This is the fixed half of a folding joint in a drone's arm. Origin on the arm's axis, x outward, y left, z up.

- Inboard: a 36 mm tube ends at x = -14. It has 3.2 mm holes on four sides at x = -52 and -24.
- Pivot: an upright 5 mm bolt at (0, -25), plain for 35 mm, then M5 for 10 mm, with a locknut below and 1 mm washers under head and nut.
- Moving half: its tongue and washer fill 20.05 mm of height about z = 0 and 10 mm of radius round the bolt. A spring in the tongue stands 0.4 mm proud, to be pressed almost flush. It swings 130° clockwise seen from above. Spread, it fills the -y half beyond x = 11 and everything beyond x = 24.
- Locking sleeve: its conical mouth, 44.2 mm at x = 11 and 42.6 mm at x = 24, slides over both halves from x = 14 on.
- A 10 mm cable passes through, in a seal with a 27 mm seat at x = -14.
- A transport strap needs a 4 × 40 mm upright pin at (2, 27).

Load: 150 N upward, 395 mm out. Outdoors, with pesticide. 1,600 a year.

The joint carries 150 × 0.395 = 59 N·m, and its cone and bolt hole must stay true, so I mill and turn it from 7075-T6 and anodise it black against corrosion.

- **Nose.** On the +y side a half-round nose with the sleeve's taper laps the moving half. The sleeve wedges the two together, so the bolt need not hold the arm straight. The nose stops 0.2 mm short of x = 24, so that the halves meet end-on at x = 11 and not there.
- **Fork.** Two ears, each about 10 mm thick, leave a 20.1 mm slot for the tongue. The lower ear is recessed 5 mm. Without that, the locknut would run off the end of the bolt's thread.
- **Socket.** The tube sits 47 mm deep in a 36.1 mm bore, which leaves a film for adhesive, and rivets back it up. The wall is 2.45 mm: 61 N·m over 2,700 mm³ is 23 MPa.
- **Lug.** A small fork opposite the bolt holds the strap pin by a press fit.

A 27 mm bore carries the cable and its seal.

The part in build123d (millimetres):

```python
"""Inner hinge."""

from build123d import *

TUBE_D = 36
CROSS_HOLE = 3.2
LEAD_IN = 0.5
PIN_Y, PIN_HOLE, KNUCKLE_R = -25, 5.1, 10
EAR_H = 40
TONGUE_H = 20
TONGUE_PLAY = 0.1
FLANGE_BLEND = 4.5
SOCKET_D, SOCKET_X, SOCKET_FLOOR, SOCKET_BORE = 41, -61, -14, TUBE_D + 0.1
SOCKET_RIVETS = (-52, -24)
HINGE_COLLAR_D, HINGE_BORE = 45, 27
LUG_AT = (2, 27)
LUG_R = 4.5
LUG_SLOT_Y = 23
STRAP_PIN_D = 4
NUT_RECESS_D, NUT_RECESS = 14, 5
STRAP_PIN_HOLE = STRAP_PIN_D - 0.03
LAP_X, LAP_D, NOSE_GAP = (11, 24), (44.2, 42.6), 0.2


def outline(corners, plane=Plane.XY, radius=0):
    with BuildSketch(plane) as sketch:
        Polygon(*corners, align=None)
        if radius:
            fillet(sketch.vertices(), radius)
    return sketch.sketch


with BuildPart() as hinge:
    with BuildSketch(Plane.YZ) as flange:  # the fork for the tongue on one side, the strap lug on the other
        Circle(HINGE_COLLAR_D / 2)
        Rectangle(2 * HINGE_COLLAR_D, EAR_H)
        with Locations((LUG_SLOT_Y + 25, 0), (-25, 0)):
            Rectangle(50, TONGUE_H + TONGUE_PLAY, mode=Mode.SUBTRACT)
        fillet([v for v in flange.vertices() if 1 < abs(v.X) < LUG_SLOT_Y + 1], FLANGE_BLEND)
    extrude(amount=KNUCKLE_R, both=True)
    with BuildSketch() as plan:
        x, tip = LUG_AT[0], LUG_AT[1] + LUG_R
        Polygon((-KNUCKLE_R, PIN_Y), (KNUCKLE_R, PIN_Y), (KNUCKLE_R, LUG_SLOT_Y + 1), (x + LUG_R, tip), (x - LUG_R, tip), (-KNUCKLE_R, LUG_SLOT_Y - 0.3), align=None)
        fillet(plan.vertices().group_by(Axis.Y)[-1], LUG_R)
        with Locations((0, PIN_Y)):
            Circle(KNUCKLE_R)
    extrude(amount=EAR_H, both=True, mode=Mode.INTERSECT)
    revolve(outline([(KNUCKLE_R, 0), (KNUCKLE_R, HINGE_COLLAR_D / 2), (LAP_X[0], HINGE_COLLAR_D / 2), (LAP_X[0], LAP_D[0] / 2), (LAP_X[1], LAP_D[1] / 2), (LAP_X[1], 0)]), Axis.X)
    split(bisect_by=Plane.YZ.offset(LAP_X[1] - NOSE_GAP), keep=Keep.BOTTOM)
    Box(2 * LAP_X[1], 30, TONGUE_H + TONGUE_PLAY, align=(Align.CENTER, Align.MAX, Align.CENTER), mode=Mode.SUBTRACT)
    with Locations((LAP_X[0], 0, 0)):  # half of the cone stays as the nose
        Box(30, 30, 50, align=(Align.MIN, Align.MAX, Align.CENTER), mode=Mode.SUBTRACT)
    revolve(outline([(SOCKET_X, 0), (SOCKET_X, SOCKET_D / 2 - LEAD_IN), (SOCKET_X + LEAD_IN, SOCKET_D / 2), (-KNUCKLE_R, SOCKET_D / 2), (-KNUCKLE_R, 0)]), Axis.X)
    revolve(outline([(SOCKET_X, 0), (SOCKET_X, SOCKET_BORE / 2 + LEAD_IN), (SOCKET_X + LEAD_IN, SOCKET_BORE / 2), (SOCKET_FLOOR, SOCKET_BORE / 2),
                     (SOCKET_FLOOR, HINGE_BORE / 2), (LAP_X[1], HINGE_BORE / 2), (LAP_X[1], 0)]), Axis.X, mode=Mode.SUBTRACT)
    with Locations(Pos(0, PIN_Y, -EAR_H / 2) * Rot(180, 0, 0)):
        CounterBoreHole(PIN_HOLE / 2, NUT_RECESS_D / 2, NUT_RECESS)
    with Locations(LUG_AT):
        Hole(STRAP_PIN_HOLE / 2)
    with Locations(*[Pos(x, 0, 0) * Rot(a, 0, 0) for x in SOCKET_RIVETS for a in (0, 90)]):
        Hole(CROSS_HOLE / 2)

result = hinge.part
```
